One traditional detail on this radio-controlled model boat does real work: the tiller. It turns the rudder and shows the helm to a driver on the bank, so its forward tip should move at least 30 mm each way at 27.6° of helm.

Datum: rudder axis, on the tiller's centreline; x aft, z up.

- Rudder head: 4 mm thick, in the centre plane. Its top is at z 0 from x 3.5 to 13.5, then at z +4 as far as x 31. The tiller is glued on from above.
- A metal slot liner, 20 × 4.6 mm and 4.5 mm high, is glued in from below, from x −34 to −14, flush with the underside.
- A crank turns 6 mm below the centreline.

With the rudder jammed, the servo's pin pushes sideways with 69 N at x −26. Spray.

An 8 mm beech dowel suits the look and the load. The push makes 69 N × 29.5 mm ≈ 2 N·m where the rudder's head begins. The section there has a modulus of about 44 mm³, so it sees 46 MPa, roughly half of beech's bending strength. The 4 mm radius keeps 2 mm clear of the crank.

It is sawn to 115 mm and then milled. The forward end is at x −82, so the tip moves 82 × sin 27.6° = 38 mm.

At the aft end a housing 4.2 mm wide is cut half through from below, starting at x 2. From x 12 it goes right through as a fork. The housing's roof rests on the rudder's step, which sets the height, and the fork gives glue area on both faces.

The liner's pocket is 4.7 mm wide and leaves 3.5 mm of wood above it.

CAD program (CadQuery, mm):

```python
"""Tiller."""

import cadquery as cq

GLUE = 0.1  # bond line
DRIVE_PIN_D = 2.5
BLADE_T = 4
HEAD_X = (3.5, 31)
TILLER_D, TILLER_X, TILLER_L = 8, -82, 115
FORK_X, FORK_W, FORK_R = 12, BLADE_T + 2 * GLUE, 1.2
HOUSING_X = HEAD_X[0] - 1.5
SLOT_X, SLOT_W, SLOT_ROOF = (-33, -15), DRIVE_PIN_D + 0.1, 0.5  # the drive pin's slot, with room for 60 degrees at the servo
LINER_WALL = 1


def rounded_bay(x0, x1, width, radius, depth):
    return (
        cq.Workplane("XY", origin=((x0 + x1) / 2, 0, 0))
        .rect(x1 - x0, width)
        .extrude(depth)
        .edges("|Z")
        .fillet(radius)
    )


def pin_slot(wall=0):
    """The drive pin's slot, or an outline so far outside it."""
    return cq.Workplane("XY", origin=(sum(SLOT_X) / 2, 0, SLOT_ROOF)).slot2D(
        SLOT_X[1] - SLOT_X[0] + 2 * wall, SLOT_W + 2 * wall
    )


tiller = (
    cq.Workplane("YZ", origin=(TILLER_X, 0, 0))
    .circle(TILLER_D / 2)
    .extrude(TILLER_L)
    .cut(rounded_bay(HOUSING_X, TILLER_L, FORK_W, FORK_R, -TILLER_D))
    .cut(rounded_bay(FORK_X, TILLER_L, FORK_W, FORK_R, TILLER_D))
    .cut(pin_slot(LINER_WALL + GLUE / 2).extrude(-TILLER_D))
)

result = tiller
```
